A rack drives this gear to and fro by 8 mm, and the gear has to wind a tape drum one way only. The rack is module 0.5 with a 20° pressure angle; its pitch line is 4.25 mm from a 3.0 mm axle. Heights are from the tape's mid-plane: the rack lies from −4.0 to −2.1 mm, a thrust face is at −3.8 mm, and the drum's hub, 5.2 mm across, begins at +1.9 mm. The drum's bore, 6.5 mm in radius, is open from below and closed at +2.6 mm. When the gear turns clockwise, seen from above, it must carry the drum with at least 5 N·mm, even after two years in store, and slip once the tape is taut. Turning back, with the drum held by a claw, it should slip at 10 N·mm or less. The tool sells 100,000 a year.

One acetal moulding does the work of a gear and a slipping clutch, with no separate spring. The pitch line gives 17 teeth at module 0.5. The teeth are 2.4 mm tall, and the clutch starts 0.8 mm above the rack, so its wider arms pass over it.

Three curved arms grow from spokes and sweep 95° round the inside of the drum. They taper from 1.2 to 0.85 mm, which spreads the bending. Round nibs at their ends reach 0.3 mm beyond the drum's bore, so the arms are always lightly sprung.

The nibs lead when the gear winds. Friction then pushes each arm outward and it grips harder; on the way back it trails and eases. I estimate 14 N·mm winding, 9 after ageing, and 8 when slipping back, all to be tested. The modest squeeze is meant to limit how far the acetal relaxes in store.

The part in FreeCAD (millimetres):

```python
"""Pinion. Turned by the rack; its arms wind the tape drum when it turns clockwise, seen from above, and slip when it turns back and once the tape is taut.
Spokes and arms stand 0.8 above the rack"""

from math import acos, cos, degrees, pi, radians, sin, tan
import FreeCAD as App
import Part
from FreeCAD import Vector

DRAFT = 0.6
PLAY = 0.1
CASE = 5.2
PLATE = 1.1
FLOOR = PLATE - CASE
TAKE_UP_R = 7.5
AXLE_D = 3
GATE_ROOM = 0.4  # over each gate's vestige
MODULE = 0.5
TEETH = 17
BACKLASH = 0.1
PITCH_R = MODULE * TEETH / 2
ARMS, ARM_T, ARM_END_T, ARM_R, ARM_SWEEP, ARM_FOOT = 3, 1.2, 0.85, 6.2, -95, -1.3  # the nibs lead while they wind, and so grip harder
SPOKE_T = 1.3
NIB_R = 0.7
SQUEEZE = 0.3
DRUM_WALL = 1
FLANGE = 1.9
REEL_TOP = -FLOOR - GATE_ROOM - PLAY
HUB_R = AXLE_D / 2 + PLAY + DRUM_WALL


def polar(r, angle, z):
    return Vector(r * cos(radians(angle)), r * sin(radians(angle)), z)


def post(d, z0, z1):
    """A drafted round post, d across at z0."""
    return Part.makeCone(d / 2, d / 2 - (z1 - z0) * tan(radians(DRAFT)), z1 - z0, Vector(0, 0, z0))


base, root, tip = PITCH_R * cos(radians(20)), PITCH_R - 1.25 * MODULE, PITCH_R + MODULE
involute = lambda r: tan(acos(base / r)) - acos(base / r)
half = lambda r: degrees((pi * MODULE / 2 - BACKLASH / 2) / (2 * PITCH_R) + involute(PITCH_R) - involute(r))
foot, top = FLOOR + GATE_ROOM, REEL_TOP - DRUM_WALL - 2 * PLAY

gear = []
for k in range(TEETH):
    a, pitch = 90 + k * 360 / TEETH, 360 / TEETH
    rising = [polar(r, a - half(r), foot) for r in (base, PITCH_R, tip)]
    falling = [polar(r, a + half(r), foot) for r in (tip, PITCH_R, base)]
    gap = [
        falling[-1],
        polar(root, a + half(base), foot),
        polar(root, a + pitch - half(base), foot),
        polar(base, a + pitch - half(base), foot),
    ]
    gear += [
        Part.Arc(*rising).toShape(),
        Part.makeLine(rising[-1], falling[0]),
        Part.Arc(*falling).toShape(),
    ]
    gear += Part.makePolygon(gap).Edges
part = Part.Face(Part.Wire(gear)).extrude(Vector(0, 0, ARM_FOOT - foot))

# spokes and friction arms, whose nibs press on the inside of the take-up drum
height = top - ARM_FOOT
spoke = Part.makeBox(ARM_R - PLAY, SPOKE_T, height, Vector(PLAY / 2, -SPOKE_T / 2, ARM_FOOT))
nib = Part.makeCylinder(
    NIB_R, height, polar(TAKE_UP_R - DRUM_WALL + SQUEEZE - NIB_R - PLAY / 4, ARM_SWEEP, ARM_FOOT)
)
outer = [polar(ARM_R, angle, ARM_FOOT) for angle in (0, ARM_SWEEP / 2, ARM_SWEEP)]
inner = [
    polar(ARM_R - ARM_END_T, ARM_SWEEP, ARM_FOOT),
    polar(ARM_R - ARM_T + PLAY, ARM_SWEEP / 2, ARM_FOOT),
    polar(ARM_R - ARM_T, 0, ARM_FOOT),
]
outline = Part.Wire([
    Part.Arc(*outer).toShape(),
    Part.makeLine(outer[-1], inner[0]),
    Part.Arc(*inner).toShape(),
    Part.makeLine(inner[-1], outer[0]),
])
arm = Part.Face(outline).extrude(Vector(0, 0, height)).fuse(spoke).removeSplitter()
corner = Vector(ARM_R - ARM_T, -SPOKE_T / 2, (ARM_FOOT + top) / 2)
inside_edge = min(arm.Edges, key=lambda e: e.CenterOfMass.distanceToPoint(corner))
arm = arm.makeFillet(0.6, [inside_edge]).fuse(nib)
for a in range(0, 360, 360 // ARMS):
    part = part.fuse(arm.rotated(Vector(0, 0, 0), Vector(0, 0, 1), a))

result = (
    part.fuse(post(2 * HUB_R, ARM_FOOT, FLANGE - PLAY))
    .cut(post(2 * HUB_R + 0.6, FLANGE - PLAY, CASE))
    .cut(Part.makeCylinder(HUB_R - DRUM_WALL, 2 * CASE, Vector(0, 0, -CASE)))
    .removeSplitter()
)
Part.show(result)
```
